- Job: close the belt side of a robot's turret against coolant mist, chips and knocks, and come off for belt work.
- Datum: shoulder axis, on the turret's milled rim; x forward, y up, z outward.
- Rim outline: arcs joined by tangents. R8 at (16, −158), hollow R97 at (117, −113), R65 at (0, 0), R150 at (44, −129), R8 at (−98, −158). The rim is 10 wide.
- Threads in the rim: eight M4, 8 deep, evenly spaced along a line 5 inside the outline, from the middle of the first R8 corner.
- Between rim and cover: a 1 mm rubber seal, squeezed to 0.8.
- Inside: a pulley at (0, 0), whose end screw stands 2.7 above the rim, and another at (−59, −116), just above the rim. Both turn at up to 5,000 rpm.
- Needed: 250 a year.

The end screw stands 1.9 mm above the squeezed seal, so a flat lid would foul it. I need a shallow dome that also survives knocks. At 250 a year a sand pattern pays and a die doesn't, so it is cast in A356 with its rim up. Only the rim and the screw seats are machined, and the outside is painted.

The cover is 13 high. A 7 deep hollow clears the screw by about 5 and leaves a 6 mm roof. The hollow starts 11 inside the outline, so the whole 10 mm rim has metal over the seal. The outside draws in along a soft bevel, so a part or a sleeve can catch only at the screws.

Eight 8 mm counterbores go down to 3 mm above the rim face, which gives the heads a flat seat in the bevel. They break out through it, and the outer side of each head stands up to 4 mm proud, so the milled edges must be deburred. An M4 × 10 then has 10 − 3 − 0.8 = 6.2 mm in the thread.

The part in CadQuery (millimetres):

```python
"""Right turret cover.

x runs from the turret's turning axis and y from the floor, so the shoulder axis is at (40, 375).
z = 0 is the cover's rim face, which lies 0.8 above the turret's rim.
"""

import math
import cadquery as cq

SHOULDER_OUT, SHOULDER_HEIGHT = 40, 375  # the shoulder axis from the turret's turning axis and from the floor
FILLET = 3  # with 1 added, the least radius that a tight corner keeps as an outline moves in
CLEAR = {2.5: 2.9, 3: 3.4, 4: 4.5, 5: 5.5, 6: 6.6, 8: 9, 10: 11}
SPOT = {2.5: 5, 3: 6, 4: 8, 8: 16, 10: 22}  # counterbores and spot faces


def polar(radius, angle, centre=(0, 0)):
    return centre[0] + radius * math.cos(math.radians(angle)), centre[1] + radius * math.sin(math.radians(angle))


def arcs_of(circles, inset=0):
    """The arcs (x, y, r, first angle, last angle) of an outline drawn in by inset; straight lines join them."""
    def normal(a, b):
        return math.degrees(math.atan2(b[1] - a[1], b[0] - a[0]) - math.acos((a[2] - b[2]) / math.dist(a[:2], b[:2])))

    arcs = []
    for before, here, after in zip(circles[-1:] + circles[:-1], circles, circles[1:] + circles[:1]):
        x, y, r = here
        first, last = normal(before, here), normal(here, after)
        sweep = (last - first) % 360 if r > 0 else -((first - last) % 360)
        if inset > 0 and 0 < r < inset + FILLET + 1:  # a tight corner keeps a radius as it moves in
            tight = min(r, FILLET + 1) + inset
            x, y = polar((r - tight) / math.cos(math.radians(sweep / 2)), first + sweep / 2, (x, y))
            r = tight
        arcs.append((x, y, r - inset, first, first + sweep))
    return arcs


def round_rim(circles, inset, count):
    """Points at even steps round an outline, from the middle of its first arc."""
    path = [polar(r, a + (b - a) * k / 200, (x, y)) for x, y, r, a, b in arcs_of(circles, inset) for k in range(201)]
    path = path[100:] + path[:101]
    step, points, due = sum(map(math.dist, path, path[1:])) / count, [], 0
    for a, b in zip(path, path[1:]):
        length = math.dist(a, b)
        while due < length and len(points) < count:
            points.append(tuple(round(p + (q - p) * due / length, 1) for p, q in zip(a, b)))
            due += step
        due -= length
    return points


SHOULDER, SHOULDER_R = (SHOULDER_OUT, SHOULDER_HEIGHT), 65
TURRET_BOTTOM = 209
TURRET_RIM = 10
TURRET_SIDE = [(56, TURRET_BOTTOM + 8, 8), (157, 262, -97), (*SHOULDER, SHOULDER_R), (84, 246, 150), (-58, TURRET_BOTTOM + 8, 8)]
COVER_HEIGHT, COVER_BEVEL, COVER_WALL, COVER_SCREW = 13, 16, 6, 4
COVER_SCREWS = 8
COVER_SEAT = 3


def outline(circles, inset=0, z=0):
    arcs = [[polar(r, angle, (x, y)) for angle in (a, (a + b) / 2, b)] for x, y, r, a, b in arcs_of(circles, inset)]
    path = cq.Workplane("XY", origin=(0, 0, z)).moveTo(*arcs[0][0])
    for (_, middle, end), following in zip(arcs, arcs[1:] + arcs[:1]):
        path = path.threePointArc(middle, end).lineTo(*following[0])
    return path.wire().val()


def dome(circles, inset, bevel, height, z=0):
    """An outline that rises and draws in along a soft bevel."""
    turns = [math.radians(angle) for angle in (0, 16, 29, 41, 53, 65, 78)]
    rise = [math.sin(t) ** 1.35 / math.sin(turns[-1]) ** 1.35 for t in turns]
    draw = [(1 - math.cos(t) ** 1.35) / (1 - math.cos(turns[-1]) ** 1.35) for t in turns]
    sections = [outline(circles, inset + bevel * d + 0.05 * height * r, z + height * r) for r, d in zip(rise, draw)]
    return cq.Workplane(obj=cq.Solid.makeLoft(sections))


def posts(points, d, z0, z1):
    return cq.Workplane("XY", origin=(0, 0, z0)).pushPoints(points).circle(d / 2).extrude(z1 - z0)


cover_dome = dome(TURRET_SIDE, 0, COVER_BEVEL, COVER_HEIGHT)
cover_hollow = dome(TURRET_SIDE, TURRET_RIM + 1, COVER_BEVEL / 2, COVER_HEIGHT - COVER_WALL)
cover_holes = round_rim(TURRET_SIDE, COVER_SCREW / 2 + 3, COVER_SCREWS)

result = (
    cover_dome
    .cut(cover_hollow)
    .cut(posts(cover_holes, SPOT[COVER_SCREW], COVER_SEAT, COVER_HEIGHT))
    .cut(posts(cover_holes, CLEAR[COVER_SCREW], 0, COVER_SEAT))
)
```
